This is the front shell of a toy robot's controller, 20,000 a year, closed behind by a flat tray of 70.8 by 100.8 mm; from the middle of their joint, with x to the robot's left, y up and z forward in mm, the board's front face is at z 7.1 with screws at (±20, 36) and (±20, −30). The board carries 9 mm round sockets up to z 17.5 at x ±19, y 25, 10, −5 and −20, 5 mm lamps at (±10, 35), a 9 mm knob at (0, −35), a 3 by 4 mm switch lever moving 4 mm upright at (−21, −40), and a USB socket at x 15, z 8.4 whose 10.6 by 8.5 mm plug enters from below; a 20 mm speaker sits at (0, 20). Tray screws stand at (31.3, −15) and (−31.3, 10), square M2 nuts for the cell cover at (−32, −15) and (32, 10), kit pins 7.88 mm across enter face, top and sides 4.8 mm deep, and plugs are pushed in with up to 50 N.

Almost every feature here answers something on the board, so one ABS moulding with 1.5 mm walls carries them all. The face lies at z 18, just in front of the sockets, and a band 32 mm wide is raised to z 20 for lamps, speaker and knob.

Four bosses reach from the face down to the board. Pushing in a plug pulls on their screws. At the top sockets the nearest screw takes about 0.8 of the 50 N, or 40 N, which a 2.2 by 9.5 mm self-tapping screw holds with about 6 mm of full thread in the boss.

Openings leave a little room: 9.4 mm for each socket, 4 by 9 mm for the lever, and 11.2 by 9 mm for the USB plug. Nineteen 1.5 mm holes let the sound out.

Pin sockets are at least 5.4 mm deep, eleven in the face and thirteen in the top and sides. The walls thicken into pads behind the side ones. The nuts drop into pockets in the rim, and the tray traps them. Four slides form the holes in the walls.

The part in FreeCAD (millimetres):

```python
"""Controller front."""

import math
import FreeCAD as App
import Part
from FreeCAD import Vector

PITCH = 10  # hole pitch, and the section of every rod
HALF = PITCH / 2
DRAFT = 1
HOLE_D = 7.8  # straight land of every hole
HOLE_MOUTH = 7.94  # the hole flares to each face
STEP_D, STEP_DEPTH = 8.7, 0.6  # in each mouth, for the collar of a pin
HOLE_LAND = 5.6
FLARE = HALF - HOLE_LAND / 2  # from the face to the land
POCKET_DRAFT = 2
PLAY = 0.2  # how far a boss runs into its floor, and how far the arrows between the corner holes stop above the face
X, Y, Z = Vector(1, 0, 0), Vector(0, 1, 0), Vector(0, 0, 1)


def along(shape, point, way):
    """A copy of the shape at that point, its z turned the given way."""
    return shape.transformed(App.Placement(Vector(*point), App.Rotation(Z, way)).toMatrix())


def spread(shape, places):
    """A copy of the shape at each (x, y)."""
    return [shape.translated(Vector(x, y, 0)) for x, y in places]


def lean(height):
    """How far a drafted wall leans over that height."""
    return height * math.tan(math.radians(DRAFT))


def turned(*points):
    """A solid turned about z from its (radius, z) corners."""
    corners = [Vector(r, 0, z) for r, z in points]
    return Part.Face(Part.makePolygon(corners + corners[:1])).revolve(Vector(), Z, 360)


def cone(d, root, tip):
    """A boss or core pin of diameter d at z = root, drafted toward z = tip."""
    return turned((0, root), (d / 2, root), (d / 2 - lean(abs(tip - root)), tip), (0, tip))


def rounded(corners):
    """A closed wire from its (point, radius) corners."""
    turns = []
    for k, (point, radius) in enumerate(corners):
        before = (corners[k - 1][0] - point).normalize()
        after = (corners[(k + 1) % len(corners)][0] - point).normalize()
        half = before.getAngle(after) / 2
        reach = radius / math.tan(half)
        middle = point + (before + after).normalize() * (radius / math.sin(half) - radius)
        turns.append((point + before * reach, middle, point + after * reach))
    edges = []
    for k, (start, middle, end) in enumerate(turns):
        edges.append(Part.LineSegment(turns[k - 1][2], start).toShape())
        if corners[k][1]:
            edges.append(Part.Arc(start, middle, end).toShape())
    return Part.Wire(edges)


def drafted(corners, root, tip, draft=DRAFT):
    """A solid from its anticlockwise (x, y, radius) corners at z = root, drafted toward z = tip."""
    sections = []
    for z, less in ((root, 0), (tip, abs(tip - root) * math.tan(math.radians(draft)))):
        points = [Vector(x, y, z) for x, y, _ in corners]
        section = []
        for k, point in enumerate(points):
            before = (points[k - 1] - point).normalize()
            after = (points[(k + 1) % len(points)] - point).normalize()
            turn = after.cross(before).z  # negative where the corner juts into the outline
            radius = corners[k][2]
            if radius:
                radius -= math.copysign(less, turn)
            section.append((point + (before + after) * (less / turn), radius))
        sections.append(rounded(section))
    return Part.makeLoft(sections, True, True)


def block(width, depth, root, tip, radius=0, draft=DRAFT):
    """A pad or pocket of that size at z = root, drafted toward z = tip."""
    x, y = width / 2, depth / 2
    return drafted([(-x, -y, radius), (x, -y, radius), (x, y, radius), (-x, y, radius)], root, tip, draft)


def level(edges, z):
    """Those of the edges that lie in the plane at that height."""
    return [e for e in edges if all(abs(v.Z - z) < 0.01 for v in e.Vertexes)]


def eased(core, floor, radius):
    """A room or core pin, rounded where it meets its floor."""
    return core.makeFillet(radius, level(core.Edges, floor))


def footed(d, root, tip, radius):
    """A drafted boss that runs out into its floor at z = root with a radius."""
    way, foot = math.copysign(1, tip - root), d / 2 + radius
    section = rounded([
        (Vector(0, 0, root - way * PLAY), 0),
        (Vector(foot, 0, root - way * PLAY), 0),
        (Vector(foot, 0, root), 0),
        (Vector(d / 2, 0, root), radius),
        (Vector(d / 2 - lean(abs(tip - root)), 0, tip), 0),
        (Vector(0, 0, tip), 0),
    ])
    return Part.Face(section).revolve(Vector(), Z, 360)


MOUTH = [(STEP_D / 2, 0), (STEP_D / 2 - 2 * lean(STEP_DEPTH), STEP_DEPTH), (HOLE_MOUTH / 2, STEP_DEPTH), (HOLE_D / 2, FLARE)]  # radius, depth


def socket(depth):
    """The kit's pin hole, blind: its mouth at z = 0, its floor below."""
    land = HOLE_D / 2
    return turned((0, 0), *[(r, -below) for r, below in MOUTH], (land, -HALF), (land - 2 * lean(depth - HALF), 0.3 - depth), (0, -depth))


PILOT_D = 1.75
CLEAR_D = 2.5
BOSS_D = 4.5
WALL = 1.5
BLEND = WALL / 2  # radius where the walls and bosses of a case meet its floor
UPRIGHT_BLEND, RIB_ROUND = 1.2, 0.3  # where they meet each other, and on the edges of ribs and pads


def pilot(mouth, floor):
    """The hole for a screw that forms its own thread."""
    return turned((0, mouth), (PILOT_D / 2 + 0.03, mouth), (PILOT_D / 2 + 0.03 - 0.75 * lean(abs(floor - mouth)), floor), (0, floor))


CONTROLLER_SIZE, CONTROLLER_RADIUS = (70.8, 100.8), 3
FACE_Z = 18
BAND_Z = 20
BAND_WIDTH = 32
BAND_ROOM = (23, 80, -1.5)  # width, height and middle of the hollow behind it
CORNER_HOLES = [(x, y) for x in (-30, 30) for y in (-45, -35, 35, 45)]
BAND_HOLES = [(x, 45) for x in (-10, 0, 10)]
SIDE_HOLES, SIDE_HOLE_Z = (-35, -25, -5, 25, 35), 5
SIDE_POCKET, SIDE_POCKET_Z = (5.6, 7.6), 13.2
CASE_SOCKET = 5.4
SIDE_PAD = CASE_SOCKET + 1  # depth, at the rim, of the pad behind each hole in the side
FRONT_BLENDS = (0.6, 0.95)  # radii at the front's floor and up its walls, as large as the gaps between pads and posts allow
DEEP_SOCKET = 9  # the holes of the face that stand over a hole in the side
FACE_SOCKETS = [(x, y, DEEP_SOCKET if abs(y) == 35 or abs(x) < 30 else CASE_SOCKET) for x, y in CORNER_HOLES + BAND_HOLES]
LAMPS, LAMP_D = [(-10, 35), (10, 35)], 5
BEZEL_D = 17
DIAL_R, DIAL_ARC, ENGRAVING = 11, 150, 0.3  # the line over the knob, between its two dots
PORTS = [(x, y) for x in (-19, 19) for y in (25, 10, -5, -20)]  # four motors, then four sensors
PORT_D = 9
PORT_COLLAR = (13.4, 10.6, 1)  # outside, inside and height
GRILLE, GRILLE_PITCH = (0, 20), 3.4
GRILLE_HOLES = [(GRILLE_PITCH * (k - (4 - abs(tier)) / 2), GRILLE_PITCH * tier) for tier in range(-2, 3) for k in range(5 - abs(tier))]
KNOB_AT, SWITCH_AT, USB_X = (0, -35), (-21, -40), 15
BOARD_Z = 5.5
BOARD_THICKNESS = 1.6
BOARD_TOP = BOARD_Z + BOARD_THICKNESS
USB_WINDOW, USB_Z = (11.2, 9), BOARD_TOP + 1.3  # takes the 10.6 x 8.5 grip of a USB Micro-B plug
BOARD_SCREWS = [(x, y) for x in (-20, 20) for y in (36, -30)]
TRAY_SCREWS, COVER_SCREWS = [(31.3, -15), (-31.3, 10)], [(-32, -15), (32, 10)]
NUT_FLATS, NUT_HEIGHT = 4, 1.2  # DIN 562 M2, trapped in front of the tray
FRONT_POST = 6.1
SPEAKER_D, SPEAKER_Z = 20, 17.5
KNOB_HUB = 9
SLIDE_SWITCH_LEVER_X = 4  # lever size along the travel
SLIDE_SWITCH_LEVER_Y = 3  # lever size across
SLIDE_SWITCH_TRAVEL = 4  # travel from one position to the next

width, height = CONTROLLER_SIZE
body, inside = block(width, height, 0, FACE_Z, CONTROLLER_RADIUS), block(width - 1, height - 1, 0, FACE_Z - 0.5, CONTROLLER_RADIUS)
ceiling = FACE_Z - WALL
side, end = width / 2 - WALL, height / 2 - WALL


def side_wall(way):
    """The (x, y, radius) corners of the room up its left (-1) or right (1) wall."""
    juts = [(low - HALF, high + HALF, width / 2 - SIDE_PAD) for low, high in ((-35, -25), (-5, -5), (25, 35))]
    juts += [(y - FRONT_POST / 2, y + FRONT_POST / 2, abs(x) - FRONT_POST / 2) for x, y in TRAY_SCREWS + COVER_SCREWS if x * way > 0]
    corners = []
    for low, high, x in sorted(juts):
        corners += [
            (way * side, low, FRONT_BLENDS[1]),
            (way * x, low, RIB_ROUND),
            (way * x, high, RIB_ROUND),
            (way * side, high, FRONT_BLENDS[1]),
        ]
    return corners


# the walls thicken into a pad behind each of their holes, and a post for each screw
room_radius = CONTROLLER_RADIUS - WALL
pad_x, pad_y = BAND_HOLES[-1][0] + HALF, height / 2 - SIDE_PAD
outline = [
    (side, -end, room_radius),
    *side_wall(1),
    (side, end, room_radius),
    (pad_x, end, FRONT_BLENDS[1]),
    (pad_x, pad_y, RIB_ROUND),
    (-pad_x, pad_y, RIB_ROUND),
    (-pad_x, end, FRONT_BLENDS[1]),
    (-side, end, room_radius),
    *reversed(side_wall(-1)),
    (-side, -end, room_radius),
]
room, band = eased(drafted(outline, 0, ceiling), ceiling, FRONT_BLENDS[0]), block(BAND_WIDTH, height - 0.8, FACE_Z - 1, BAND_Z)
band_room = eased(block(*BAND_ROOM[:2], ceiling - 0.1, BAND_Z - WALL, UPRIGHT_BLEND), BAND_Z - WALL, BLEND).translated(Vector(0, BAND_ROOM[2], 0))
scallop, corner = cone(PORT_D + 4, BAND_Z, FACE_Z), cone(PITCH + 0.16, FACE_Z - 1, BAND_Z)
wells = [footed(PITCH + 0.2, ceiling, BAND_Z - depth - 1.2, BLEND).translated(Vector(x, y, 0)) for x, y, depth in FACE_SOCKETS]
face_holes, blind = [socket(depth).translated(Vector(x, y, BAND_Z)) for x, y, depth in FACE_SOCKETS], socket(CASE_SOCKET)
side_core = eased(block(*SIDE_POCKET, 0, -CASE_SOCKET, draft=2), -CASE_SOCKET, FRONT_BLENDS[0])
board_boss = footed(BOSS_D + 0.4, ceiling, BOARD_TOP, BLEND)
board_pilot, case_pilot = pilot(BOARD_TOP, FACE_Z - WALL), pilot(0, FACE_Z - 3)
screw_room = cone(CLEAR_D + 0.7, 0, FACE_Z - 3)
lamp_well, lamp_hole = cone(HOLE_D, BAND_Z, BAND_Z - 3.5), cone(LAMP_D + 0.5, BAND_Z - 3, 12)
window = block(*USB_WINDOW, 0, -WALL - 0.7, draft=2)
bezel = turned((KNOB_HUB / 2 + 1.5, BAND_Z), (KNOB_HUB / 2 + 2, BAND_Z + 0.6), (BEZEL_D / 2 - 0.5, BAND_Z + 0.6), (BEZEL_D / 2, BAND_Z))
collar = turned((PORT_COLLAR[1] / 2, FACE_Z), (PORT_COLLAR[0] / 2, FACE_Z), *[(d / 2, FACE_Z + PORT_COLLAR[2]) for d in (PORT_COLLAR[0] - 0.2, PORT_COLLAR[1] + 0.1)])
pairs, web = [(x, y - math.copysign(HALF, y)) for x, y in CORNER_HOLES if abs(y) == 45], block(PITCH - 0.4, PITCH, FACE_Z - 1, BAND_Z)
lever_slot = (SLIDE_SWITCH_LEVER_Y + 1, SLIDE_SWITCH_LEVER_X + SLIDE_SWITCH_TRAVEL + 1)
switch_frame = block(*(size + 2.4 for size in lever_slot), FACE_Z, FACE_Z + 0.6)

front = wells[0].fuse(wells[1:]).common(inside)
front = front.fuse([body.cut(room), band] + spread(bezel, [KNOB_AT]))
front = front.cut(band_room)
front = front.cut(spread(scallop, PORTS))
front = front.fuse(spread(collar, PORTS))
front = front.fuse(spread(corner, CORNER_HOLES))
front = front.fuse(spread(web, pairs))

arrow = drafted([(1.9, 0, 0), (3.8, -1.2, 0), (3.8, 1.2, 0)], BAND_Z, FACE_Z + PLAY, POCKET_DRAFT)
front = front.cut(spread(arrow, pairs) + spread(arrow.rotated(Vector(), Z, 180), pairs))
front = front.fuse(spread(switch_frame, [SWITCH_AT]))


def polar(radius, angle, z=0):
    """The point at that radius and angle."""
    return Vector(radius * math.cos(math.radians(angle)), radius * math.sin(math.radians(angle)), z)


first, last = 90 - DIAL_ARC / 2, 90 + DIAL_ARC / 2
engraved_z = BAND_Z - ENGRAVING
inner, outer = DIAL_R - 0.3, DIAL_R + 0.3
dial = Part.Wire([
    Part.Arc(polar(outer, first, engraved_z), polar(outer, 90, engraved_z), polar(outer, last, engraved_z)).toShape(),
    Part.Arc(polar(outer, last, engraved_z), polar(DIAL_R, last, engraved_z) + polar(0.3, last + 90), polar(inner, last, engraved_z)).toShape(),
    Part.Arc(polar(inner, last, engraved_z), polar(inner, 90, engraved_z), polar(inner, first, engraved_z)).toShape(),
    Part.Arc(polar(inner, first, engraved_z), polar(DIAL_R, first, engraved_z) + polar(0.3, first - 90), polar(outer, first, engraved_z)).toShape(),
])
marks = [Part.Face(dial).extrude(Vector(0, 0, ENGRAVING))]
marks += [Part.makeCylinder(1.1, ENGRAVING, Vector(x, 0, engraved_z)) for x in (-DIAL_R, DIAL_R)]
front = front.cut([mark.translated(Vector(*KNOB_AT, 0)) for mark in marks])

front = front.fuse([Part.makeCone(HALF - 0.15, HALF, 4, Vector(x, y, BAND_Z - 5)) for x, y in LAMPS])

# the speaker's seat
speaker_at = Vector(*GRILLE, SPEAKER_Z)
front = front.fuse(Part.makeCylinder(SPEAKER_D / 2 + 0.2, BAND_Z - SPEAKER_Z - 1, speaker_at))
front = front.cut(Part.makeCylinder(SPEAKER_D / 2 - 1.6, BAND_Z - SPEAKER_Z - WALL, speaker_at))

front = front.fuse(spread(board_boss, BOARD_SCREWS))
front = front.cut(spread(board_pilot, BOARD_SCREWS))
front = front.cut(spread(case_pilot, TRAY_SCREWS))
front = front.cut(spread(screw_room, COVER_SCREWS))
nut = NUT_FLATS + 0.2
front = front.cut([Part.makeBox(nut, nut, NUT_HEIGHT + 0.2, Vector(x - nut / 2, y - nut / 2, 0)) for x, y in COVER_SCREWS])
front = front.cut(face_holes)
side_holes = [along(blind, (x * width / 2, y, SIDE_HOLE_Z), X * x) for x in (-1, 1) for y in SIDE_HOLES]
side_holes += [along(blind, (x, height / 2, SIDE_HOLE_Z), Y) for x, _ in BAND_HOLES]
front = front.cut(side_holes)
front = front.cut([along(side_core, (x * width / 2, y, SIDE_POCKET_Z), X * x) for x in (-1, 1) for y in SIDE_HOLES[1:4]])
front = front.cut(spread(lamp_well, LAMPS))
front = front.cut(spread(lamp_hole, LAMPS))

opening_z = FACE_Z - WALL - 0.05
openings = [Part.makeCylinder(PORT_D / 2 + 0.2, WALL + 0.7, Vector(x, y, opening_z)) for x, y in PORTS]
openings.append(Part.makeBox(*lever_slot, WALL + 0.7, Vector(SWITCH_AT[0] - lever_slot[0] / 2, SWITCH_AT[1] - lever_slot[1] / 2, opening_z)))
front = front.cut(openings)

openings = [Part.makeCylinder(0.75, WALL, Vector(GRILLE[0] + x, GRILLE[1] + y, BAND_Z - WALL)) for x, y in GRILLE_HOLES]
openings.append(Part.makeCylinder(KNOB_HUB / 2 + 0.3, WALL, Vector(*KNOB_AT, BAND_Z - WALL)))
front = front.cut(openings)
front = front.cut(along(window, (USB_X, -height / 2, USB_Z), Y * -1))

result = front.removeSplitter()
Part.show(result)
```
